This is the upper half of a motor's swivelling connector head, IP67, 20,000 a year. The datum is where the swivel axis crosses the plug's axis. In front it takes a threaded barrel, M22 x 0.75, which enters 7 mm from a face 24.5 mm ahead, its thread wetted with a locking sealant. The barrel traps an insert's 2.4 mm thick, 21 mm collar, and the insert has three keys, 3 mm wide, at the top and both sides. The lower half meets it on a seam that is flat 6.5 mm up, then bends at 9 mm radius to an upright face 5.2 mm ahead and ends on a shelf 16.4 mm down. A rubber seal stands 0.35 mm proud along the seam. On the shelf is a wedge 7 mm wide and 3 mm high. Its rear face starts 7.4 mm ahead and leans forward 14 degrees. Two M3 threads lie 4.4 mm behind the datum, 10 mm to each side. The wires of ten contacts pass through, and the hood needs its own M3 earth point. The barrel's mouth, 40.8 mm ahead, may be pushed down with 100 N.

Zinc die-casting gives thin walls, a curved seam and a conductive shell in one piece. One slide forms the tunnel through the nose. The M22 thread is cut afterwards, 8.2 mm deep, and the hood is plated.

The two screws pull straight down, which alone wouldn't press the upright part of the seal. So the chin has a pocket that rides down the wedge, and the 14° slope draws the hood back onto that face.

A push of 100 N on the mouth puts 100 × 40.8 mm = 4.1 Nm on the joint. The two screws and the wedged chin share it, which is still to be tested.

The nose is 26.2 mm round, which leaves 2.1 mm of wall outside the thread, and flows into a body 27 mm wide. Keyways behind the collar's seat set the insert's angle. The earth point is a post under the roof with a blind thread, so it can't leak. A raised arrow on top shows where the plug's key lies.

The recesses for the two screw heads run straight out through the sides at their full width of 6.2 mm. Round ones would reach 13.66 mm from the axis of the rounded back, whose radius there is 13.31 mm. They would break out by 0.35 mm and leave feather edges, which cast badly and are sharp to the hand.

CAD program (CadQuery, mm):

```python
"""Hood."""

from math import cos, radians, sin, tan
import cadquery as cq

CLEAR_M3 = 3.4
SHELL_W, SHELL_TOP, SHELL_EAVE, SHELL_BOTTOM, SHELL_R = 27, 14, 13.2, -16.2, (1.6, 3.2)
NOSE_D = 26.2
NOSE_X = -24.5
NOSE_L = 15
HOOD_BACK = 1
SEAM_X, SEAM_TOP, SEAM_R, SHELF_Z = -5.2, 6.5, 9, SHELL_BOTTOM - 0.2
HOOD_SCREW, HOOD_SEAT = (4.4, 10), 10.6
CLEAT_X, CLEAT_L, CLEAT_W, CLEAT_H, CLEAT_SLOPE = -7.4, 3.2, 7, 3, 14  # a wedge that draws the hood's chin onto the seal
EARTH_POST = (5.6, 0, 4.5)
POST_THREAD = 5.6
SOCKET_D, SOCKET_PITCH, SOCKET_THREAD, SOCKET_L, TUNNEL_D = 22, 0.75, 8.2, 9.5, 18.4  # the barrel screws in, M22 x 0.75
KEY_W, KEY_L, KEY_R = 3, 2.4, 9.9  # three keys set the insert in the hood
SOCKET_CORE = SOCKET_D - SOCKET_PITCH
PLAY = 0.1


def polar(r, angle):
    return r * cos(radians(angle)), r * sin(radians(angle))


def outline(corners, workplane):
    """A polygon; a third number rounds its corner."""
    wire = cq.Wire.makePolygon([cq.Vector(c[0], c[1], 0) for c in corners], close=True)
    for x, y, r in (c for c in corners if len(c) == 3):
        corner = min(wire.Vertices(), key=lambda v: (v.Center() - cq.Vector(x, y, 0)).Length)
        wire = wire.fillet2D(r, [corner])
    return workplane.newObject([wire.moved(workplane.plane.location)]).toPending()


def sector(r0, r1, middle, arc, z):
    start, end = middle - arc / 2, middle + arc / 2
    return (
        cq.Workplane("XY", origin=(0, 0, z))
        .moveTo(*polar(r0, start))
        .lineTo(*polar(r1, start))
        .threePointArc(polar(r1, middle), polar(r1, end))
        .lineTo(*polar(r0, end))
        .threePointArc(polar(r0, middle), polar(r0, start))
        .close()
    )


def tapped(depth, d=3, core=2.5):
    """A blind tapped hole, down from z = 0."""
    drilled = depth + 3 * (d - core)
    return (
        cq.Workplane("XZ")
        .polyline([(0, 0), (d / 2, 0), (d / 2, -depth), (core / 2, -depth), (core / 2, -drilled), (0, -drilled - 0.3 * core)])
        .close()
        .revolve(360, (0, 0, 0), (0, 1, 0))
    )


def shell_section(x):
    """The section of hood and elbow; its sides lean in from the barrel's axis."""
    w, lean = SHELL_W / 2, tan(radians(1))
    side = [(w + SHELL_BOTTOM * lean, SHELL_BOTTOM, SHELL_R[1]), (w, 0), (w - SHELL_EAVE * lean, SHELL_EAVE, SHELL_R[0])]
    corners = [*side, (0, SHELL_TOP + 0.45, 95), *[(-y, *rest) for y, *rest in side[::-1]]]
    return outline(corners, cq.Workplane("YZ", origin=(x, 0, 0)))


def shell(back):
    """Straight behind the nose, then round about an upright axis at x = back."""
    section = shell_section(back)
    straight = section.extrude(NOSE_X + NOSE_L - back)
    half = cq.Face.makeFromWires(section.val()).intersect(cq.Solid.makeBox(2, 50, 100, cq.Vector(back - 1, -50, -50)))
    end = cq.Workplane("YZ", origin=(back, 0, 0)).newObject(half.Faces()).revolve(180, (0, 0, 0), (0, 1, 0))
    return straight.union(end)


def below_seam():
    """The elbow's side of the curved seam."""
    return outline(
        [(-30, -40), (30, -40), (30, SEAM_TOP), (SEAM_X + 0.2, SEAM_TOP, SEAM_R), (SEAM_X - 0.3, SHELF_Z), (-30, SHELF_Z)],
        cq.Workplane("XZ"),
    ).extrude(30, both=True)


def cleat(play=0):
    """Stands on the elbow's shelf; the hood's chin rides down its sloping back."""
    top, back = SHELF_Z + CLEAT_H + 10 * play, CLEAT_X + play
    return (
        cq.Workplane("XZ")
        .polyline([(CLEAT_X - CLEAT_L, SHELF_Z), (back, SHELF_Z), (back - (top - SHELF_Z) * tan(radians(CLEAT_SLOPE)), top),
                   (CLEAT_X - CLEAT_L + 0.2, top)])
        .close()
        .extrude(CLEAT_W / 2 + 10 * play, both=True)
    )


def hood_nose():
    """Flows from the round face at the barrel into the shell's section."""
    rim = shell_section(0).val()

    def blend(p, along, full):
        return p.normalized() * (NOSE_D / 2 * (1 - full)) + p * full + cq.Vector(NOSE_X + along * NOSE_L, 0, 0)

    sections = []
    for along, full in ((0, 0), (0.35, 0.65), (0.7, 0.94)):
        sections.append(cq.Wire.assembleEdges([
            cq.Edge.makeThreePointArc(*(blend(e.positionAt(t), along, full) for t in (0, 0.5, 1))) for e in rim.Edges()
        ]))
    return cq.Solid.makeLoft([*sections, rim.moved(cq.Location(cq.Vector(NOSE_X + NOSE_L, 0, 0)))])


def hood_arrow():
    height, lean = 2, 8
    foot = (
        cq.Workplane("XY", origin=(NOSE_X, 0, SHELL_TOP + 0.4))
        .transformed(rotate=(0, 1.6, 0))
        .workplane(offset=-height)
    )
    return (
        outline([(-1, 0, 0.7), (NOSE_L + 1, -4.6), (NOSE_L + 1, 4.6)], foot)
        .offset2D(height * tan(radians(lean)), "intersection")
        .extrude(height, taper=lean)
    )


def hood_hollow():
    return (
        outline([(-6.5, -6, 4), (6.5, -6, 4), (6.5, 6, 4), (-6.5, 6, 4)], cq.Workplane("XY", origin=(2.2, 0, -5)))
        .extrude(16, taper=1.5)
        .faces(">Z")
        .edges()
        .fillet(1.5)
    )


def hood_belly():
    """Cores out the underside of the nose."""
    core = outline(
        [(-15, -10, 2), (-8, -10, 2), (-8, 10, 2), (-15, 10, 2)], cq.Workplane("XY", origin=(0, 0, SHELL_BOTTOM - 1))
    ).extrude(8, taper=2)
    return core.cut(cq.Workplane("YZ").circle(TUNNEL_D / 2 + 3).extrude(20, both=True))


def insert_keys(play=0):
    """Behind the insert's collar, at the top and both sides."""
    return (
        cq.Workplane("YZ", origin=(NOSE_X + SOCKET_L - PLAY, 0, 0))
        .polarArray(KEY_R - 0.6, 0, 180, 3)
        .rect(1.2 + 2 * play, KEY_W + 2 * play)
        .extrude(KEY_L + 3 * play)
    )


def hood_tunnel():
    floor = NOSE_X + SOCKET_L
    return (
        cq.Workplane("XY")
        .polyline([(NOSE_X, 0), (NOSE_X, SOCKET_CORE / 2), (floor, SOCKET_CORE / 2), (floor, TUNNEL_D / 2),
                   (-1.5, TUNNEL_D / 2 - 0.25), (-1.5, 0)])
        .close()
        .revolve(360, (0, 0, 0), (1, 0, 0))
        .union(insert_keys(PLAY))
    )


def hood_casting():
    body = (
        shell(HOOD_BACK)
        .union(hood_nose())
        .union(hood_arrow())  # the arrow shows where the plug's key lies
        .cut(below_seam())
        .cut(hood_tunnel())
        .cut(hood_hollow())
        .cut(hood_belly())
        .cut(cleat(PLAY / 2))
        .union(cq.Solid.makeCone(3.2, 3.45, 7, cq.Vector(*EARTH_POST)))
    )
    for y in (-HOOD_SCREW[1], HOOD_SCREW[1]):
        recess = (  # runs out through the side, so that no feather edge is left
            cq.Workplane("XY", origin=(HOOD_SCREW[0], 1.5 * y, HOOD_SEAT))
            .slot2D(HOOD_SCREW[1] + 6.2, 6.2, 90)
            .workplane(offset=5)
            .slot2D(HOOD_SCREW[1] + 6.6, 6.6, 90)
            .loft()
        )
        body = body.cut(recess)
        body = body.cut(
            cq.Solid.makeCone(CLEAR_M3 / 2 - 0.05, CLEAR_M3 / 2 + 0.1, 10, cq.Vector(HOOD_SCREW[0], y, HOOD_SEAT - 5))
        )
    for angle in (-21, 21):
        body = body.cut(sector(10.2, 12.2, angle, 29, SHELL_TOP).extrude(-4.5, taper=2))
    return body


result = (
    hood_casting()
    .cut(cq.Workplane("YZ", origin=(NOSE_X, 0, 0)).circle(SOCKET_D / 2).extrude(SOCKET_THREAD))
    .cut(tapped(POST_THREAD).rotate((0, 0, 0), (1, 0, 0), 180).translate(EARTH_POST))
)
```
